- Joins the two front legs and the front of the gripper arm to the frame of an underwater vehicle.
- Datum: the arm's axis, in the plane of the legs.
- Arm: tube 32 mm across, clamped from below by a cap with two 4.2 mm thread-forming screws, 24.5 mm to each side.
- Legs: shoulders at 66.5 mm to each side and 14.2 mm up. Above each is a peg 10 mm across and 12 mm long, leaning 22° inwards, with an M4 cross thread 6 mm above the shoulder.
- Frame: flat face 27 mm behind the datum; two M5 screws come through it, 15 mm to each side and 26 mm up, and stand out 14 mm.
- A hull 110 mm across lies crosswise, its axis 35 mm ahead and 85 mm up.
- Load: 75 N up at each foot, 86 mm to the side, when set down hard.
- Fresh and sea water. 100 a year.

Legs, arm and frame meet here at fixed places, so one piece keeps them in line. I mill it from acetal plate, which does not corrode and takes threads directly.

The beam is 16 mm thick. Its arms are about 12 mm high, and 75 N at the foot bends them with 4.2 N m at the root, or 11 MPa (4200 / (16 x 12² / 6)). The top stays 33 mm above the arm's axis, about 4 mm clear of the hull.

A boss of 42 x 14 mm reaches back to the frame's face, with M5 threads 16 mm deep for the 14 mm of screw. It is milled from the back, in the same piece.

The arm lies in a half-round seat that stops 1 mm above its axis, so the cap can pull tight. The leg sockets are 10.1 mm across and lean with the pegs; a clearance hole from the front crosses each one for its screw.

The part in CadQuery (millimetres):

```python
"""Bow beam. x runs forward from the plane of the legs, y to port, and z up from the ground under the skids, the tubes at the legs' feet; the arm's axis lies at z = 53."""

import math
import cadquery as cq

SIDES = (-1, 1)
FORE = (1, 0, 0)
AFT = (-1, 0, 0)
UP = (0, 0, 1)
PITCH = {2: 0.4, 2.5: 0.45, 3: 0.5, 4: 0.7, 5: 0.8, 10: 1}  # pitch of each metric thread; M10 is the fine M10 x 1
PILOT = {2.2: 1.7, 2.9: 2.3, 4.2: 3.3}  # holes for thread-forming screws
CHASSIS_FORE = 88
FRAME_T = 10
FRONT_X = CHASSIS_FORE + FRAME_T / 2
BOW_SCREW_Y = 15
BOW_SCREW_Z = 79
BOW_T = 16
LEG_X = (-82.5, 125)
SKID_D = 38
SKID_Y = 86
SKID_R = SKID_D / 2
LEG_LEAN = 22
LEG_TOP = 52
LEG_PEG_D = 10
LEG_PEG_L = 12
CLAMP_SCREW_Y = 24.5
CLAMP_GAP = 1
ARM_Z = 53
ARM_D = 32


def bore(at, along, d, depth, thread=0):
    """A drilled hole; depth is to the drill's tip, and thread the length that is tapped to d."""
    r = (d - PITCH[d] if thread else d) / 2
    tapped = [(d / 2, thread), (r, thread)] if thread else []
    section = [(0, 0), (d / 2, 0), *tapped, (r, depth - 0.6 * r), (0, depth)]
    hole = cq.Workplane("XZ").polyline(section).close().revolve(360, (0, 0, 0), (0, 1, 0))
    return hole.val().moved(cq.Location(cq.Plane(origin=at, normal=along)))


def polar(r, angle):
    return r * math.cos(math.radians(angle)), r * math.sin(math.radians(angle))


def both_sides(*half):
    """A path and its mirror image about u = 0."""
    return (*half, *((-p[0], *p[1:]) for p in reversed(half)))


def on_leg(along, across=0):
    """(y, z) of a point on the port leg, measured from the skid's axis."""
    (ay, az), (cy, cz) = polar(along, 90 + LEG_LEAN), polar(across, LEG_LEAN)
    return SKID_Y + ay + cy, SKID_R + az + cz


LEG_BOSS = [(*on_leg(LEG_TOP, -8), 1), (*on_leg(LEG_TOP, 8), 1), (*on_leg(LEG_TOP + 13, 8), 3)]
LEG_SCREW = on_leg(LEG_TOP + LEG_PEG_L / 2)


def leg_sockets(thickness):
    (y, z), (dy, dz) = on_leg(LEG_TOP), polar(1, 90 + LEG_LEAN)
    return [b for s in SIDES for b in (bore((0, s * y, z), (0, s * dy, dz), LEG_PEG_D + 0.1, 26), bore((thickness / 2, s * LEG_SCREW[0], LEG_SCREW[1]), AFT, 4.5, thickness + 2))]


BOW_BACK = FRONT_X + FRAME_T / 2 - LEG_X[1]
BOW_BORES = [*leg_sockets(BOW_T), *[bore((BOW_BACK, s * BOW_SCREW_Y, BOW_SCREW_Z), FORE, 5, 20, 16) for s in SIDES],
             *[bore((0, s * CLAMP_SCREW_Y, ARM_Z + CLAMP_GAP), UP, PILOT[4.2], 15) for s in SIDES]]


def make_bow_beam():  # carries the front legs and the arm
    # (y, z, fillet) of each corner
    middle = (29, ARM_Z + CLAMP_GAP, 0), (29, 69, 5.5), (52, 69, 6), *LEG_BOSS, (30, 81, 6), (22, 86, 3)
    corners = both_sides(*middle)
    beam = cq.Workplane("YZ").polyline([(y, z) for y, z, _ in corners]).close().extrude(BOW_T / 2, both=True)
    for y, z, radius in corners:
        if radius:
            beam = beam.edges(cq.selectors.NearestToPointSelector((0, y, z))).fillet(radius)

    pad = (
        cq.Workplane("YZ", origin=(BOW_BACK, 0, BOW_SCREW_Z))
        .rect(42, 14)
        .extrude(-BOW_BACK)
        .edges("|X")
        .fillet(3)
    )
    arm = cq.Workplane("YZ", origin=(0, 0, ARM_Z)).circle(ARM_D / 2).extrude(BOW_T / 2, both=True)
    beam = beam.union(pad).cut(arm)
    for hole in BOW_BORES:
        beam = beam.cut(cq.Workplane(obj=hole))
    return beam


result = make_bow_beam()
```
